This is the upper vacuum wall of a turbomolecular pump, between its base and its inlet flange. Heights are from the base's top face.

- Base: 180 mm across; O-ring groove from 149 to 157 mm diameter; eight M6 threads on a 168 mm circle, the first at 22.5 degrees.
- Inside stands a stack of spacer rings, 147.8 mm across, up to 88.6 mm. A 3 mm O-ring round a 140 mm step on the top ring must be held down to 2.3 mm, with its underside at 86.7 mm.
- Rotor: 132.5 mm across, top at 91 mm, 50,000 rpm.
- Inlet flange: starts at 144 mm, with a 97 mm throat and a 104.9 mm register 2.2 mm high; to be joined permanently and vacuum-tight.
- Outside diameter at most 200 mm.
- Vacuum inside, etch gas, 120 °C bakeout; a rotor crash gives 1.85 kN m.
- 1,200 a year.

The joint to the flange must be permanent and tight, so I weld it and choose 304L, which also stands bare in the gas. Turned from solid bar, the part would start at about 29 kg and end at 3 kg. At 1,200 a year I have it forged hollow, then turned and drilled.

The 148 mm bore takes the ring stack. It ends in a shoulder at 89 mm, which leaves the O-ring its 2.3 mm (89 − 86.7). Above that a 134 mm bore clears the rotor by 0.75 mm, then tapers to the 97 mm throat.

At the top, a 105 mm register centres the flange, and a 2.5 mm bevel inside takes the weld. Welding from inside leaves no trapped gap on the vacuum side.

The barrel wall is 4 mm. In a crash its shear is 1.85 × 10⁶/(2π × 76² × 4) = 13 MPa. The 10 mm foot takes eight M6 screws, at most 1,850/(8 × 0.084) = 2.8 kN each.

CAD program (build123d, mm):

```python
"""Housing."""

from build123d import *

HEIGHT, BODY_D = 290, 180
CLEAR = {2: 2.4, 2.5: 2.9, 3: 3.4, 4: 4.5, 5: 5.5, 6: 6.6, 8: 9, 12: 13}
FLANGE_H = 22
NECK_D = 108
THROAT_D = 97
REGISTER_D, REGISTER_H, WELD_BEVEL = 105, 2, 2.5  # weld joint to the inlet flange
COVER_T = 10
BASE_H = 114
BASE_TOP = COVER_T + BASE_H
HOUSING_H, BARREL_D, BARREL_H, FOOT_T = HEIGHT - FLANGE_H - BASE_TOP, 156, 96, 10
HOUSING_BOLTS, WELD_LAND = (168, 8, 22.5), 3
ROTOR_D = 132.5
HUB_D = 68
WAIST_D = 84
SKIRT_D = 100
SKIRT_H = 64
BLADE_GAP = 1
TIP_GAP = 0.75
ROWS = [(6, SKIRT_D, 22, 15), (6, WAIST_D, 24, 17), (8, WAIST_D, 28, 20), (11, HUB_D, 26, 27),
        (14, HUB_D, 20, 50)]  # height, root diameter, blades, angle at the tip
LOWER_STATOR, UPPER_STATOR = (6, WAIST_D, 30), (8, HUB_D, 45)  # room in height, hub, angle
STATORS = [LOWER_STATOR, LOWER_STATOR, UPPER_STATOR, UPPER_STATOR]
VANE_T = 0.8
STACK_BORE = ROTOR_D + 2 * TIP_GAP
STACK_D = 148
ROW_Z = [SKIRT_H + sum(r[0] + s[0] + 2 * BLADE_GAP for r, s in zip(ROWS[:k], STATORS)) for k in range(len(ROWS))]
DRAG_H = 62
DRAG_FLANGE = 8
STACK_Z = BASE_TOP + DRAG_FLANGE
ROTOR_Z = STACK_Z - DRAG_H
RING_Z = [STACK_Z] + [ROTOR_Z + z - BLADE_GAP - stator[0] + VANE_T for z, stator in zip(ROW_Z[1:], STATORS)]
RING_H = [upper - lower - VANE_T for lower, upper in zip(RING_Z, RING_Z[1:])]
SHOULDER_Z = RING_Z[-1] + RING_H[-1]


def section(*corners):
    """Half section to revolve, from corners (diameter, z) or (diameter, z, chamfer)."""
    with BuildSketch(Plane.XZ) as sketch:
        Polygon(*[(d / 2, z) for d, z, *_ in corners], align=None)
        for d, z, size in (c for c in corners if len(c) == 3):
            chamfer(sketch.vertices().sort_by_distance((d / 2, z))[0], size)
    return sketch.sketch


def circle_of(bolts, z=0, under=False):
    d, count, start = bolts
    return [Pos(Z=z) * place * Rot(X=180 * under) for place in PolarLocations(d / 2, count, start).local_locations]


shoulder, neck = SHOULDER_Z - BASE_TOP, HOUSING_H - WELD_LAND
with BuildPart() as housing:
    revolve(section((STACK_D, 0, 0.3), (BODY_D, 0), (BODY_D, FOOT_T, 0.5), (BARREL_D, FOOT_T), (BARREL_D, BARREL_H),
                    (NECK_D, neck), (NECK_D, HOUSING_H + REGISTER_H), (REGISTER_D, HOUSING_H + REGISTER_H),
                    (REGISTER_D, HOUSING_H), (THROAT_D, HOUSING_H, WELD_BEVEL), (THROAT_D, neck),
                    (STACK_BORE, BARREL_H + FOOT_T), (STACK_BORE, shoulder), (STACK_D, shoulder)))
    with Locations(*circle_of(HOUSING_BOLTS)):
        Hole(CLEAR[6] / 2)

result = housing.part
```
